Air and dirt pass from a robot vacuum's suction mouth up into its removable bin, and this gasket closes the joint between floor and bin against about 1.5 kPa. The floor's opening is 56 × 14 mm with 2 mm corners; taking its centre as zero, the bin's flat underside comes to rest 2 mm above the floor, its own opening is 56 × 12.6 mm, level with the floor's in front and 1.4 mm short of it behind, two screw heads of 4.2 mm diameter stand 14 mm behind and 27.3 mm to each side, and the well's walls are 10.7 mm ahead and 32.7 mm to each side. The bin is set down from above and lifted out every few weeks; in between, the lid's magnets hold two ribs 0.1 mm above it, which keep it down; 100,000 gaskets a year.

A flat ring is enough, because the bin comes straight down on it and doesn't slide. I cut it from 3 mm foam sheet; the 2 mm gap squeezes it by a third, which takes up the bin's moulding tolerance. Even soft foam takes about 3 kPa for that, or 1.4 N on the ring's 470 mm², and the empty bin weighs only about 1.2 N, so the shut lid has to keep it down.

The hole repeats the floor's 56 × 14 mm opening, so the gasket puts no edge in the stream to catch hair. The bin's rear edge still stands 1.4 mm into it, above the gasket. The ring is 3.2 mm wide all round, 62.4 × 20.4 mm outside. That keeps it about 1.5 mm clear of the side walls, 0.5 mm from the front wall and 1.7 mm from the screw heads. A wider ring would run into the front wall. The outer corners have a 5 mm radius. A moulded rubber seal would need a tool of its own, and would press harder against the lid.

The part in CadQuery (millimetres):

```python
"""Mouth gasket."""

import cadquery as cq

MOUTH_W = 56
MOUTH_L = 14

thickness = 3

outer = (
    cq.Workplane("XY")
    .rect(MOUTH_W + 6.4, MOUTH_L + 6.4)
    .extrude(thickness)
    .edges("|Z")
    .fillet(5)
)
inner = (
    cq.Workplane("XY")
    .rect(MOUTH_W, MOUTH_L)
    .extrude(thickness)
    .edges("|Z")
    .fillet(2)
)

result = outer.cut(inner)
```
